- A sheet of the two-pole field core of a series motor; 60 sheets are stacked 30 mm high and welded along the outside.
- Origin on the shaft axis, poles along y.
- The armature is 42 mm across and needs a running gap of about 0.5 mm.
- Each pole carries a coil of 110 turns, 0.63 mm enamelled wire, with moulded insulation about 1 mm thick round it.
- The end brackets locate and clamp the core at (±34.8, ±13). Two diagonal points have pegs 4.47 mm across, the other two 4.2 mm screws.
- A 2.9 mm thread-cutting earth screw enters the end of the core at (−35.2, 4.2).
- 18 million a year. The presses deliver one finished piece a stroke.

The field alternates with the mains, so the core is built of 0.5 mm M400-50A sheet, bought coated and stamped in a carbide progressive die. With one piece a stroke, the disc from the window can't become an armature sheet; it is scrap.

The bore is 43 mm. Each pole has a neck 22 mm wide and ends in a shoe 2.5 mm thick, which reaches round to y = 11.5 and spreads the flux over some 115 degrees of the armature. Behind the shoes the window opens to radius 31.5, giving the coils 7.5 mm of depth.

Outside, the sheet is 79 by 77 mm with its corners cut to radius 48.5, which leaves 8 mm of iron beside the window at the x axis. The four 4.5 mm holes give the pegs 0.03 mm of play. Four small grooves at the corners take the weld seams, and a 2.5 mm hole is the earth screw's pilot.

The part in FreeCAD (millimetres):

```python
"""Stator lamination."""

import FreeCAD as App
import Part
from FreeCAD import Vector

SCREW_PILOT = 2.5
LAMINATION = 0.5
STATOR_X, STATOR_Y, STATOR_R = 39.5, 38.5, 48.5
VEE_TOP, VEE_FLOOR, VEE_Y, SEAM_ANGLE = 15.5, 5, 34, 38
BORE_R, SHOE_R, WINDOW_R, POLE_X, TIP_Y = 21.5, 24, 31.5, 11, 11.5
HOLE_X, HOLE_Y, HOLE_D = 34.8, 13, 4.5  # two holes for screws and two for pegs
EARTH_X = -35.2
PASS_Y = 4.2

ORIGIN = Vector(0, 0, 0)
Z_AXIS = Vector(0, 0, 1)

CLAMPS = [(HOLE_X, HOLE_Y), (-HOLE_X, -HOLE_Y)]
PEGS = [(HOLE_X, -HOLE_Y), (-HOLE_X, HOLE_Y)]


def plate(x, y):
    return Part.makeBox(2 * x, 2 * y, LAMINATION, Vector(-x, -y, 0))


def disc(r, x=0, y=0):
    return Part.makeCylinder(r, LAMINATION, Vector(x, y, 0))


def stator_outline():
    points = [(-VEE_TOP, STATOR_Y), (-VEE_FLOOR, VEE_Y), (VEE_FLOOR, VEE_Y), (VEE_TOP, STATOR_Y)]
    wire = Part.makePolygon([Vector(x, y, 0) for x, y in points + points[:1]])
    vee = Part.Face(wire).extrude(Vector(0, 0, LAMINATION))
    # grooves for the weld seams
    grooves = [
        disc(1.3, STATOR_R + 0.6).rotated(ORIGIN, Z_AXIS, angle)
        for angle in (SEAM_ANGLE, 180 - SEAM_ANGLE, 180 + SEAM_ANGLE, -SEAM_ANGLE)
    ]
    outline = plate(STATOR_X, STATOR_Y).common(disc(STATOR_R))
    return outline.cut([vee, vee.mirror(ORIGIN, Vector(0, 1, 0))] + grooves)


def stator_window():
    poles = (
        disc(SHOE_R)
        .fuse(plate(POLE_X, 1.5 * WINDOW_R))
        .cut(plate(WINDOW_R, TIP_Y))
        .cut(disc(BORE_R))
        .removeSplitter()
    )
    # the quarter turn puts the seam edge of the disc inside a pole
    window = disc(WINDOW_R).rotated(ORIGIN, Z_AXIS, 90).cut(poles).removeSplitter()
    corners = [e for e in window.Edges if e.BoundBox.ZLength > LAMINATION / 2 and abs(e.CenterOfMass.y) > 1]
    return window.makeFillet(0.4, corners)


holes = [disc(HOLE_D / 2, x, y) for x, y in CLAMPS + PEGS]
holes.append(disc(SCREW_PILOT / 2, EARTH_X, PASS_Y))

lamination = stator_outline().cut(stator_window()).cut(holes).removeSplitter()

result = lamination
Part.show(result)
```
